- Carries a 214 g laser scanner level between the two side walls of a robot car; 500 a year, indoors.
- Datum: centre of the scanner's flat underside, y forward, z up, mm.
- Scanner: 72.3 across, three M3 threads on a 54 circle at 30°, 150° and 270°. Its lead comes out downward, 39 behind the centre.
- Walls: 1.5 thick, inner faces 147 apart. Each has 3.4 holes at y 39.5 and 63.5, z −16, and a window 8.75 long and 3.5 high, centred at y 97.5, z −1.5.
- A sloping deck is lowered over the scanner afterwards; its round opening is 78 across.
- Leads run forward underneath and need holding, in a bundle of about 6 x 7.
- The scanner must stay within 0.5° of level. Someone may lift the car by it, with 40 N.

The scanner sits well behind the wall holes, so this is a cantilever that must stay level. I use 3 mm 5052, laser-cut with two bends: twice the thickness of the walls gives eight times the stiffness of the same shape in their sheet.

Two legs fold down 23 mm against the walls, each with two clinch nuts for screws from outside. Screws in clearance holes don't set an angle well, so a prong on each side runs forward and puts an 8 mm tab into the wall's window. The tab has 0.25 mm of play up and down, and the screws have 0.2 mm in their 3.4 mm holes. At worst the tab goes one way and the rear screws, 58 mm behind it, go the other: 0.45 / 58 is 0.44°, within the 0.5° allowed. The tabs also hang the walls while the screws go in.

The seat is a disc 70.3 mm across, smaller than the scanner, so the deck's 78 mm opening passes it. It also ends short of the lead. It has three 3.6 mm holes and a 32 mm opening in its middle. Two small holes further forward take a cable tie.

The part in CadQuery (millimetres):

```python
"""Lidar bracket. Holds the lidar level in the sloping deck. Each wall is hung on a tab before its screws go in.
The origin is the car's, on the floor amid its wheels; the centre of the lidar's underside lies at (0, -69.5, 175)."""

from math import cos, radians, sin
import cadquery as cq

SHEET = 1.5
M3_CLEAR = 3.4
CLINCH_D = 4.2
COAT_ROOM = 0.2
M3_COATED = M3_CLEAR + COAT_ROOM
ROOF_W = 75
LIDAR_D = 72.3
LIDAR_Y = -69.5
LIDAR_Z = 175
LIDAR_SCREWS = [(27 * cos(radians(a)), 27 * sin(radians(a))) for a in (30, 150, 270)]
BRACKET_T, BRACKET_Y, BRACKET_DROP, BRACKET_SCREWS = 3, (-36, 0), 23, [(-30, 159), (-6, 159)]
TAB_Y = 28
TAB_W = 8
PRONG_X = 54
TIE_Y, TIE_ROOM, TIE_BAND = -22, (6.6, 7), (2.5, 1)


def outline(corners):
    """A plate under LIDAR_Z through corners (u, v) or (u, v, radius)."""
    body = cq.Workplane("XY", origin=(0, 0, LIDAR_Z)).polyline([c[:2] for c in corners]).close().extrude(-BRACKET_T)
    for u, v, radius in (c for c in corners if len(c) == 3):
        corner = cq.selectors.NearestToPointSelector((u, v, LIDAR_Z - BRACKET_T / 2))
        body = body.edges("|Z").edges(corner).fillet(radius)
    return body


half, seat = ROOF_W - SHEET, LIDAR_D / 2 - 1
rear, front = BRACKET_Y
near, far, lead_in = TAB_Y - TAB_W / 2, TAB_Y + TAB_W / 2, 1
prong = [(half - 8, front, 1.4), (half - 8, front + BRACKET_T, 1.4), (half - 0.3, front + BRACKET_T + 6, 2), (half - 0.3, near), (ROOF_W, near, lead_in), (ROOF_W, far, lead_in), (PRONG_X + 6, far, 4)]

# the bend has an inner radius of BRACKET_T, and starts at bend_x and ends at bend_z
bend_r = 2 * BRACKET_T
bend_x, bend_z = half - bend_r, LIDAR_Z - bend_r
diagonal = cos(radians(45))

# right half of the plate, up to the bend
plate = outline([(0, LIDAR_Y + 6), (seat - 5, LIDAR_Y + 6), (half - 6, rear, 4), (half, rear), (half, front), *prong, (PRONG_X, front, 8), (28, front - 12, 8), (0, front - 12)])
plate = plate.cut(
    cq.Workplane("XY")
    .box(bend_r, front - rear + 2 * BRACKET_T, BRACKET_T, centered=False)
    .translate((bend_x, rear - BRACKET_T, LIDAR_Z - BRACKET_T))
)

# right leg with its bend
leg = (
    cq.Workplane("XZ", origin=(0, front, 0))
    .moveTo(bend_x, LIDAR_Z)
    .threePointArc((bend_x + bend_r * diagonal, bend_z + bend_r * diagonal), (half, bend_z))
    .lineTo(half, LIDAR_Z - BRACKET_DROP)
    .lineTo(half - BRACKET_T, LIDAR_Z - BRACKET_DROP)
    .lineTo(half - BRACKET_T, bend_z)
    .threePointArc((bend_x + BRACKET_T * diagonal, bend_z + BRACKET_T * diagonal), (bend_x, LIDAR_Z - BRACKET_T))
    .close()
    .extrude(front - rear)
    .edges("|X").edges("<Z").fillet(2)
)
leg = leg.cut(
    cq.Workplane("YZ", origin=(half, 0, 0))
    .pushPoints(BRACKET_SCREWS)
    .circle(CLINCH_D / 2)
    .extrude(-BRACKET_T)
)

bracket = plate.union(leg).mirror("YZ", union=True).clean()

# ring under the lidar
lidar_plane = cq.Workplane("XY", origin=(0, LIDAR_Y, LIDAR_Z))
bracket = (
    bracket
    .union(lidar_plane.circle(seat).extrude(-BRACKET_T))
    .cut(lidar_plane.circle(16).extrude(-BRACKET_T))
    .cut(lidar_plane.pushPoints(LIDAR_SCREWS).circle(M3_COATED / 2).extrude(-BRACKET_T))
)

# holes for the cable tie
bracket = bracket.cut(
    cq.Workplane("XY", origin=(0, TIE_Y, LIDAR_Z))
    .rarray(TIE_ROOM[0] + TIE_BAND[1], 1, 2, 1)
    .circle(M3_CLEAR / 2)
    .extrude(-BRACKET_T)
)

result = bracket
```
